A washing drone's arm folds down by 89° in this hinge body, which stands between two plates; from the pivot axis, with x outward and z up, the plates lie at z = -13 and 27 mm, and each sends in four M3 screws at x = -40 and -17, y = ±19.5. The arm's knuckle, 31.6 mm wide, turns on 8 mm pins in two press-in bushes, 10 mm outside and 7 long, and in flight presses back with 2.3 kN on a face at x = -11, z = 19 to 24.6. Also to be housed are a 6 mm latch bar lying level across it at x = -17, z = 9, which slides 7 back and 2 forward against two 4 mm springs behind its ends, a 3 mm stop plate on the bottom with 6 mm ears at x = -28.5, y = ±16, and a 20 mm cable bush in the back at pivot height; a splash cover stands 3.5 mm behind the back, between the plates; 1,800 a year, in bleach spray.

The flight load decides the shape. A bridge 8 mm high and 11 mm deep joins the cheeks above the knuckle and takes the 2.3 kN. Over its 32 mm span that gives 2,300 x 32 / 8 = 9.2 N m and about 57 MPa, well inside 6061-T6.

The cheeks are 7 mm thick, the full length of the bushes, and a 5 mm web closes the back round the cable hole. Each cheek has a slot 6.2 mm high for the latch bar. The springs lie in bores drilled along the cheeks from the back, whose mouths are tapped M5 for plugs, so the springs can be changed from there once the upper plate and the splash cover are off.

I mill the fork from a sawn block and ream both pivot bores in one pass, which keeps the two pins in line. Windows through the cheeks save weight. Shallow round seats in the bottom take the ears of the stop plate, and the block is anodised. That only slows the bleach: it is alkaline, at about pH 11, and the oxide dissolves above about pH 9. So the hinge must be rinsed with fresh water after every job and looked over for pitting.

CAD program (build123d, mm):

```python
"""Hinge base."""

from build123d import *

PLATE = 2.5
BAY = 40
Z_BELLY = 476
Z_FLOOR = Z_BELLY + PLATE
Z_ROOF = Z_FLOOR + BAY
Z_PIVOT = 491.5
BASE_LOW, BASE_HIGH = Z_FLOOR - Z_PIVOT, Z_ROOF - Z_PIVOT
BASE_BACK, BASE_HALF, FORK_HALF, CHEEK_NOSE = -46, 23, 16, 9.5
BASE_WEB, BRIDGE_BACK, BRIDGE_FACE, BRIDGE_LOW = 5, -22, -11, 19
BASE_THREAD, FORK_CORNER = 7, 5.2
CHEEK_MID = (BASE_HALF + FORK_HALF) / 2
BASE_SCREWS = [(x, s * CHEEK_MID) for x in (-40, -17) for s in (1, -1)]
CHEEK_WINDOWS, CHEEK_HOLE, CHEEK_HOLE_AT = [(-28, -3, 10, 10), (-31.5, 19, 9, 8), (-38, 1, 5.6, 8)], 2.5, (2.5, 14)
BUSH_D = 10
LATCH_X, LATCH_Z, LATCH_D, LATCH_SLOT, LATCH_TRAVEL = -17, 9, 6, 6.2, 7
LATCH_TAKE_UP = 2
SPRING_PLUG = 5
WIRE_WAY = 20
FOLD_STOP_T = 3
STOP_EAR_X = -28.5
STOP_EAR_SEAT = 6.4
STOP_EARS, STOP_SEAT_DEPTH = [(STOP_EAR_X, s * FORK_HALF) for s in (1, -1)], FOLD_STOP_T + 0.1
PITCH = {3: 0.5, 4: 0.7, 5: 0.8, 6: 1}
LEAD_IN = 0.4
CUT = Mode.SUBTRACT
AFT = (1, 0, 0)
LEFT = (0, -1, 0)
SIDE = Plane((0, 0, 0), x_dir=AFT, z_dir=LEFT)  # sketch in x and z


def outline(points):
    """A sketch through corners (u, v) or (u, v, radius)."""
    with BuildSketch(mode=Mode.PRIVATE) as sketch:
        corners = [p[:2] for p in points]
        area = sum(a[0] * b[1] - a[1] * b[0] for a, b in zip(corners, corners[1:] + corners[:1]))
        Polygon(*(corners if area > 0 else corners[::-1]), align=None)
        for u, v, radius in (p for p in points if len(p) > 2):
            fillet(sketch.vertices().sort_by_distance((u, v, 0))[0], radius)
    return sketch.sketch


def prism(shape, low, high, plane=Plane.XY, mode=Mode.ADD):
    """Extrudes a sketch, or an outline's corners, between two levels of a plane."""
    sketch = outline(shape) if isinstance(shape, list) else shape
    extrude(plane.offset(low) * sketch, amount=high - low, dir=plane.z_dir, mode=mode)


def pad(u0, u1, v0, v1, radius=0):
    with BuildSketch(mode=Mode.PRIVATE) as sketch:
        with Locations(((u0 + u1) / 2, (v0 + v1) / 2)):
            RectangleRounded(abs(u1 - u0), abs(v1 - v0), radius) if radius else Rectangle(abs(u1 - u0), abs(v1 - v0))
    return sketch.sketch


def block(x0, x1, y0, y1, z0, z1, radius=0, mode=Mode.ADD):
    prism(pad(x0, x1, y0, y1, radius), z0, z1, mode=mode)


def discs(d, centres=((0, 0),)):
    with BuildSketch(mode=Mode.PRIVATE) as sketch:
        with Locations(*centres):
            Circle(d / 2)
    return sketch.sketch


def slots(length, width, centres, angle=0):
    with BuildSketch(mode=Mode.PRIVATE) as sketch:
        with Locations(*centres):
            SlotOverall(length, width, rotation=angle)
    return sketch.sketch


def holes(d, low, high, centres=((0, 0),), plane=Plane.XY):
    prism(discs(d, centres), low, high, plane, CUT)


def core_depth(d, depth):
    """How deep a blind thread is drilled."""
    return depth + 2 * PITCH[d]


def tapped(d, face, depth, centres, plane=Plane.XY):
    """Blind threads from a face; a negative depth runs against the plane's normal."""
    way = 1 if depth > 0 else -1
    holes(d, *sorted((face, face + depth)), centres, plane)
    holes(d - PITCH[d], *sorted((face, face + way * core_depth(d, abs(depth)))), centres, plane)


def turned(profile, plane=Plane.XY, mode=Mode.ADD):
    """Revolves corners (radius, height) about the plane's normal."""
    revolve(plane.location * (SIDE * outline(profile)), Axis(plane.origin, plane.z_dir), mode=mode)


def lead_in(d, face, inward, plane=Plane.XY):
    """The chamfer at the mouth of a bore on the plane's normal."""
    turned([(0, face), (d / 2 + LEAD_IN, face), (d / 2 - LEAD_IN, face + inward * 2 * LEAD_IN), (0, face + inward * 2 * LEAD_IN)], plane, CUT)


with BuildPart() as part:
    prism([(BASE_BACK, BASE_LOW), (BRIDGE_FACE, BASE_LOW), (BRIDGE_FACE, -CHEEK_NOSE), (CHEEK_NOSE, -CHEEK_NOSE, CHEEK_NOSE), (CHEEK_NOSE, BRIDGE_LOW, 4),
           (BRIDGE_FACE, BRIDGE_LOW), (BRIDGE_FACE, BASE_HIGH), (BASE_BACK, BASE_HIGH)], -BASE_HALF, BASE_HALF, SIDE)
    block(BASE_BACK + BASE_WEB, 30, -FORK_HALF, FORK_HALF, BASE_LOW, BRIDGE_LOW, FORK_CORNER, CUT)
    block(BASE_BACK + BASE_WEB, BRIDGE_BACK, -FORK_HALF, FORK_HALF, BRIDGE_LOW, BASE_HIGH, FORK_CORNER, CUT)
    holes(STOP_EAR_SEAT, BASE_LOW, BASE_LOW + STOP_SEAT_DEPTH, STOP_EARS)
    holes(CHEEK_HOLE, -BASE_HALF, BASE_HALF, [CHEEK_HOLE_AT], SIDE)
    for x, z, length, height in CHEEK_WINDOWS:
        prism(pad(x - length / 2, x + length / 2, z - height / 2, z + height / 2, 2.7), -BASE_HALF, BASE_HALF, SIDE, CUT)
    middle = (LATCH_X + (LATCH_TAKE_UP - LATCH_TRAVEL) / 2, LATCH_Z + (LATCH_D - LATCH_SLOT) / 2)
    prism(slots(LATCH_TAKE_UP + LATCH_TRAVEL + LATCH_D + 0.04, LATCH_SLOT, [middle]), -BASE_HALF, BASE_HALF, SIDE, CUT)
    holes(BUSH_D, -BASE_HALF, BASE_HALF, plane=SIDE)
    for s in (1, -1):
        lead_in(BUSH_D, s * BASE_HALF, -s, SIDE)
    holes(WIRE_WAY, BASE_BACK, BASE_BACK + BASE_WEB + 1, plane=Plane.YZ)
    springs = [(s * CHEEK_MID, LATCH_Z) for s in (1, -1)]
    holes(5 - PITCH[5], BASE_BACK, LATCH_X - LATCH_TRAVEL, springs, Plane.YZ)
    holes(5, BASE_BACK, BASE_BACK + SPRING_PLUG + 1.5, springs, Plane.YZ)
    tapped(3, BASE_LOW, BASE_THREAD, BASE_SCREWS)
    tapped(3, BASE_HIGH, -BASE_THREAD, BASE_SCREWS)

result = part.part
```
